A compression spring inside a hollow ram holds up the hot platen of a press. It pushes between two 12 mm cross pins, and this part sits between each end of the spring and its pin. The ram's bore is 28 mm; the spring is 27 mm outside, of 3.5 mm wire, with closed ends. Each end of the spring must lie 10 mm from the axis of its pin. The force runs from 236 N with the press open to about 380 N closed, and the ram slides 24 mm each cycle. At two per press, 600 are needed a year.

The pin touches the seat only along a line, so the seat could rock on it. A spigot inside the spring prevents that: the coils hold the button square and press its flat back onto the pin. It then needs no cross hole or groove.

The disc is 27.4 mm across, which supports the whole coil and leaves 0.3 mm all round in the bore. It is 4 mm thick, filling the space between the pin's surface, 6 mm from its axis, and the spring's end at 10 mm. The spigot is 19.4 mm across and 8 mm long, with a 1 mm chamfer to find the coil.

It is turned from free-cutting steel bar, parted off, faced and zinc plated. The stress is low, so quick machining decides the material.

CAD program (OpenSCAD, mm):

```openscad
// Spring seat. A button: its spigot sits in the spring, which keeps its back on the pin. Heights count from the pin's axis.

$fn = 96;

RAM_BORE = 28;
PIN_D = 12;
SPRING_D = 27;
SPRING_WIRE = 3.5;
SPRING_SEAT = 10;
SEAT_PLUG_R = RAM_BORE / 2 - 0.3;
SEAT_SPIGOT_R = SPRING_D / 2 - SPRING_WIRE - 0.3;
SEAT_SPIGOT_L = 8;
SEAT_CHAMFER = 1;

module spring_seat() {
    top = SPRING_SEAT + SEAT_SPIGOT_L;

    rotate_extrude()
        polygon([
            [0, PIN_D / 2],
            [SEAT_PLUG_R, PIN_D / 2],
            [SEAT_PLUG_R, SPRING_SEAT],
            [SEAT_SPIGOT_R, SPRING_SEAT],
            [SEAT_SPIGOT_R, top - SEAT_CHAMFER],
            [SEAT_SPIGOT_R - SEAT_CHAMFER, top],
            [0, top]
        ]);
}

spring_seat();
```
